Job: join the front tyre of a 1:20 forklift to its axle, and show the face of a truck's drive wheel. Distances are from the truck's centre plane.
- Axle: 3 mm steel, ending at 29 mm, with its last 8 mm knurled to 3.15 mm. It turns in a housing whose side is at 20.6 mm. The hubs must locate the axle sideways, with a little play.
- Tyre: soft TPE, 40 mm in diameter, from 22 to 35 mm. Its bore is 19.8 mm, with a groove 0.5 mm deep at mid-width, 3.4 mm wide at its mouth and 2.4 mm at its floor. It must be stretched on by hand and stay on.
- Load: up to about 40 N on one wheel when someone leans on the truck.
- Black, indoors, pushed on with a bench press.
- Two a truck, 40,000 a year.

Black ABS, injection moulded, gives the colour without paint and is tough enough to be pressed on a knurl. The bore is 2.96 mm, so the 3.15 mm knurl bites. It ends at 29 mm, where the axle bottoms. That puts the end of the 6 mm boss at 20.9 mm, 0.3 mm from the housing, and sets the play without a gauge.

The rim is 20.6 mm in diameter, which stretches the tyre by 0.8 mm. A rib 0.5 mm high lies in the tyre's groove and keeps it from walking off. The mould parts on that rib, where the tyre hides the line.

Behind, a ring-shaped hollow leaves the face 1.4 mm thick, 2 mm at the flange, and the rim 1.5 to 2.2 mm, while the boss keeps the full length of the knurl. The hollow doesn't reach the middle: from the end of the bore to the top of the cap there would be 4 mm of solid ABS, and the cap would be likely to sink or hide a void. So the cap has a hole in its front, 2 mm wide and 2.5 mm deep, which leaves 1.3 mm around it and 1.5 mm behind it. The thickest place left is the foot of the cap, about 2.5 mm, where a slight sink would hardly show among the nuts.

The face is dished 3.5 mm deep, with a drive flange, ten nuts, a cap with its hole, and six shallow holes. All of them draw straight out of the front half.

The part in FreeCAD (millimetres):

```python
"""Front hub. The origin is on the axle at the tyre's mid-width, 28.5 mm from the truck's centre plane; z points outward."""

from math import cos, radians, sin, tan
import FreeCAD as App
import Part
from FreeCAD import Vector

SKIN = 1.4
FRONT = dict(width=13, face=35, rim=10.3, dish=4, cap=2.3, sunk=2, holes=6)
NUTS = 10
NUT_RING = 3.6
CAP_HOLE_D, CAP_HOLE_DEPTH = 2, 2.5
AXLE_D = 3
AXLE_LENGTH = 58
HUB_Y, HUB_BOSS, HUB_GRIP = 20.9, 6, 0.04
RIB = 0.5
RIB_HALF = 1.2


def slope(angle):
    return tan(radians(angle))


def spin(profile):
    """Revolves corners (r, z) about z."""
    points = [Vector(x, 0, z) for x, z in profile]
    face = Part.Face(Part.makePolygon(points + points[:1]))
    return face.revolve(Vector(0, 0, 0), Vector(0, 0, 1), 360)


def rims(body, radius):
    """The circular edges of a given radius."""
    return [e for e in body.Edges
            if isinstance(e.Curve, Part.Circle) and abs(e.Curve.Radius - radius) < 1e-4]


def ring(radius, count, z):
    """Points evenly spaced on a circle about z, the first on +y."""
    angles = [radians(90 + 360 * i / count) for i in range(count)]
    return [Vector(radius * cos(a), radius * sin(a), z) for a in angles]


size = FRONT

r, h, cap = size["rim"], size["width"] / 2, size["cap"]
middle, floor, edge, root = size["face"] - h, h - size["dish"], h - 0.5, RIB_HALF + RIB

wheel = spin([
    (0, HUB_Y - middle), (HUB_BOSS / 2 - 0.1, HUB_Y - middle), (HUB_BOSS / 2, -edge),
    (r - 0.06, -edge), (r, -root), (r + RIB - 0.1, -RIB_HALF), (r + RIB, 0),
    (r + RIB - 0.1, RIB_HALF), (r, root), (r - 0.06, edge), (r - 0.9, edge),
    (r - 1, edge - 0.9), (r - 1.8, edge - 1), (r - 2, floor),
    (cap + 0.1, floor), (cap, h - size["sunk"]), (0, h - size["sunk"]),
])
wheel = wheel.makeFillet(0.3, [e for e in wheel.Edges if e.CenterOfMass.z > edge - 1e-4])
wheel = wheel.makeFillet(0.6, rims(wheel, r - 2))
wheel = wheel.makeFillet(0.5, rims(wheel, cap))

# The hollow in a hub's back, and the bore that grips the knurl. The axle bottoms in it, which leaves the wheels their end play.
hollow = spin([
    (HUB_BOSS / 2, -h - 1), (r - SKIN - 0.1, -h - 1),
    (r - SKIN - 0.3, floor - SKIN), (HUB_BOSS / 2 + 0.2, floor - SKIN),
])
bore = Part.makeCylinder(
    (AXLE_D - HUB_GRIP) / 2, AXLE_LENGTH / 2 - HUB_Y, Vector(0, 0, HUB_Y - middle)
)
holes = [Part.makeCylinder(1.1 / 2, 0.7, p) for p in ring(size["holes"], 6, floor - 0.7)]
wheel = wheel.cut([hollow, bore] + holes)

# drive flange with its nuts
flange_r = NUT_RING + 1.1
flange = Part.makeCone(flange_r, flange_r - 0.6 * slope(10), 0.6, Vector(0, 0, floor))
nuts = [
    Part.makeCone(0.5, 0.5 - 0.5 * slope(5), 0.5, p)
    for p in ring(NUT_RING, NUTS, floor + 0.6)
]

# The hole that cores the cap from the front. It is cut last, as the flange would fill it.
cap_hole = Part.makeCone(
    CAP_HOLE_D / 2 - CAP_HOLE_DEPTH * slope(1), CAP_HOLE_D / 2, CAP_HOLE_DEPTH,
    Vector(0, 0, h - size["sunk"] - CAP_HOLE_DEPTH),
)

result = wheel.fuse([flange] + nuts).cut(cap_hole).removeSplitter()
Part.show(result)
```
